A waterproof servo's output turns in two 10 × 15 × 4 mm ball bearings, the lower held by its bore at height 0 and the upper by its rim at 11.2 mm. A steel pinion of 13 teeth, module 0.6, 20°, shifted by +0.45, drives it at 16.7 mm centres between 0.8 and 7.3 mm, for 3.23:1 and 2.5 N m at stall; above that a 22.2 mm wheel on the pinion's axis reaches to 10.8 mm, and the side walls are 13.3 mm from the output's axis. An O-ring of 10 × 1 mm seals the shaft against muddy water below its top at 17.3 mm, where a splined piece with a 6.03 × 7 mm knurled shank goes in; a sensor coupler needs a 3 mm wide slot below, and a 2.5 mm stop pin stands 9.6 mm from the axis. 15,000 a year.

The ratio gives 42 teeth. Their tips, 26.3 mm across, nearly fill the space between the walls. The face is 6 mm, and the tooth force at stall is 2.5 N m / 12.6 mm = 198 N.

The shaft meets water at its seal, so the gear is brass. Soft brass would dent at stall. The blank is therefore cold formed from C260 wire, which leaves the rim at a yield of about 450 MPa, then turned, milled and hobbed. I estimate 860 MPa on the flanks at stall, so frequent stalling will wear them.

The lower bearing sits in a 15 mm bore inside the wheel. The journal is 9.97 mm, and its tapered end opens the O-ring as the cover comes down. A 10.8 mm shoulder ends 0.2 mm below the upper bearing, so that closing the case doesn't load the balls.

The spline's socket is blind. 1.3 mm of brass separates it from the coupler's slot, so no water gets down through the shaft.

CAD program (CadQuery, mm):

```python
"""Output gear. Wheel and journal in one. Cold forming leaves the rim hard (yield 450 MPa), so that a stall doesn't dent its teeth."""

import math
import cadquery as cq

LEAD = 0.3  # lead-in chamfers
BOTTOM_H = 4
GASKET_GAP = 0.8
CASE_H = 31.4
Z_CASE = BOTTOM_H + GASKET_GAP
Z_CASE_TOP = Z_CASE + CASE_H
PRESSURE_ANGLE = 20
MOST_TIP_SHIFT = 0.45  # tips are turned no higher, so that they keep their land
OUTPUT_WHEEL = (0.6, 42, -0.1, 0.03)
FIRST_FACE, SECOND_FACE, THIRD_FACE, OUTPUT_FACE = 2, 2.5, 3.5, 6
TOP_REGISTER = 2.7
Z_SEAT = Z_CASE_TOP - TOP_REGISTER
BUSH_L = 2.3
SHIM_T = 0.2
END_PLAY = 0.2  # set by the choice of shims
GEAR_GAP = 0.3  # between wheels that overlap
DECK_FLOOR = 1.8
DECK_RIB_H = 1.1
Z_UNDER = Z_SEAT + DECK_RIB_H
Z_FLOOR = Z_UNDER + DECK_FLOOR
Z_DECK_BUSH = Z_FLOOR + GEAR_GAP - BUSH_L
Z_FIRST = Z_DECK_BUSH + BUSH_L + SHIM_T
FIRST_PINION_FACE = SECOND_FACE + 0.4
Z_THIRD = Z_FIRST + FIRST_FACE + FIRST_PINION_FACE + SHIM_T
THIRD_PINION_FACE = OUTPUT_FACE + 0.5
Z_OUTPUT = Z_THIRD + THIRD_PINION_FACE - GEAR_GAP - OUTPUT_FACE
Z_GEAR_TOP = Z_THIRD + THIRD_PINION_FACE + THIRD_FACE
Z_COVER_BUSH = Z_GEAR_TOP + END_PLAY
GEAR_CHAMFER = 0.15
Z_COLLAR = 58.5
SHANK_D = 6
SHANK_REAM_L = 7.5
SHANK_DRILL = 5.8
SHANK_DRILL_L = 8.1
BEARING = (10, 15, 4)  # two 6700; of the 435 N that each bears at rest, a stall on a 25 mm horn takes 280
JOURNAL_D = BEARING[0] - 0.03  # the shank swells it by 0.015; it slips into the upper bearing as the cover comes down
JOURNAL_LEAD = 0.7  # length of the cone that opens the shaft's O-ring
SHOULDER_D = 10.8  # END_PLAY under the upper bearing, so that no closing force passes through the balls
HUB_D, HUB_H = 22.8, 1  # under the wheel, round the lower bearing
RELIEF_D, RELIEF_H = 13.4, 0.4  # clears the lower bearing's inner ring
KEY_W, KEY_L, KEY_H, KEY_R = 3, 6.4, 2.4, 1  # slot for the coupler
STOP_PIN_D = 2.5
STOP_RADIUS = 9.6
STOP_HOLE_D = STOP_PIN_D - 0.02
Z_LOWER_BEARING = Z_OUTPUT - HUB_H
Z_UPPER_BEARING = Z_COVER_BUSH + END_PLAY


def tan(degrees):
    return math.tan(math.radians(degrees))


def tip_d(gear):
    module, count, shift, _ = gear
    return module * (count + 2 + 2 * min(shift, MOST_TIP_SHIFT))


def tooth_gaps(gear, height):
    """The gaps of an involute spur gear that has a tooth on +x."""
    module, count, shift, backlash = gear
    pitch = module * count / 2
    base = pitch * math.cos(math.radians(PRESSURE_ANGLE))
    root, past_tip = pitch - module * (1.25 - shift), tip_d(gear) / 2 + 0.1 * module

    def involute(r):
        angle = math.acos(min(base / r, 1))
        return math.tan(angle) - angle

    def point(r, side):
        half_tooth = (module * (math.pi / 2 + 2 * shift * tan(PRESSURE_ANGLE)) - backlash) / (2 * pitch) + involute(pitch) - involute(r)
        angle = side * (math.pi / count - half_tooth)
        return r * math.cos(angle), r * math.sin(angle)

    flank = [base + (past_tip - base) * (k / 4) ** 1.5 for k in range(5)]
    gap = (
        cq.Workplane("XY")
        .moveTo(*point(root, -1))
        .lineTo(*point(base, -1))
        .spline([point(r, -1) for r in flank[1:]], includeCurrent=True)
        .threePointArc((past_tip, 0), point(past_tip, 1))
        .spline([point(r, 1) for r in flank[-2::-1]], includeCurrent=True)
        .lineTo(*point(root, 1))
        .threePointArc((root, 0), point(root, -1))
        .close()
        .extrude(height)
        .val()
    )
    return (
        cq.Workplane("XY")
        .polarArray(0, 180 / count, 360, count)
        .eachpoint(lambda place: gap.moved(place))
    )


tip, c, journal, (_, seat, seat_h) = tip_d(OUTPUT_WHEEL), GEAR_CHAMFER, JOURNAL_D, BEARING
face, shoulder, top = (z - Z_LOWER_BEARING for z in (Z_OUTPUT + OUTPUT_FACE, Z_UPPER_BEARING - END_PLAY, Z_COLLAR))

# half section through (diameter, height) corners
corners = [
    (0, seat_h + RELIEF_H), (RELIEF_D, seat_h + RELIEF_H), (RELIEF_D, seat_h), (seat, seat_h), (seat, LEAD), (seat + 2 * LEAD, 0),
    (HUB_D, 0), (HUB_D, HUB_H), (tip - 2 * c, HUB_H), (tip, HUB_H + c), (tip, face - c), (tip - 2 * c, face),
    (SHOULDER_D, face), (SHOULDER_D, shoulder), (journal, shoulder), (journal, top - JOURNAL_LEAD), (journal - 2 * LEAD, top),
    (SHANK_D + 2 * c, top), (SHANK_D, top - c), (SHANK_D, top - SHANK_REAM_L),
    (SHANK_DRILL, top - SHANK_REAM_L), (SHANK_DRILL, top - SHANK_DRILL_L), (0, top - SHANK_DRILL_L - SHANK_DRILL / 2 * tan(20)),
]
gear = (
    cq.Workplane("XZ")
    .polyline([(d / 2, z) for d, z in corners])
    .close()
    .revolve(360, (0, 0, 0), (0, 1, 0))
    .cut(tooth_gaps(OUTPUT_WHEEL, face))
)

# key slot for the coupler and hole for the stop pin
key_slot = (
    cq.Workplane("XY", origin=(0, 0, seat_h + RELIEF_H))
    .rect(KEY_L, KEY_W)
    .extrude(KEY_H)
    .edges("|Z")
    .fillet(KEY_R)
)
stop_hole = cq.Workplane("XY").moveTo(STOP_RADIUS, 0).circle(STOP_HOLE_D / 2).extrude(face)

result = gear.cut(key_slot).cut(stop_hole)
```
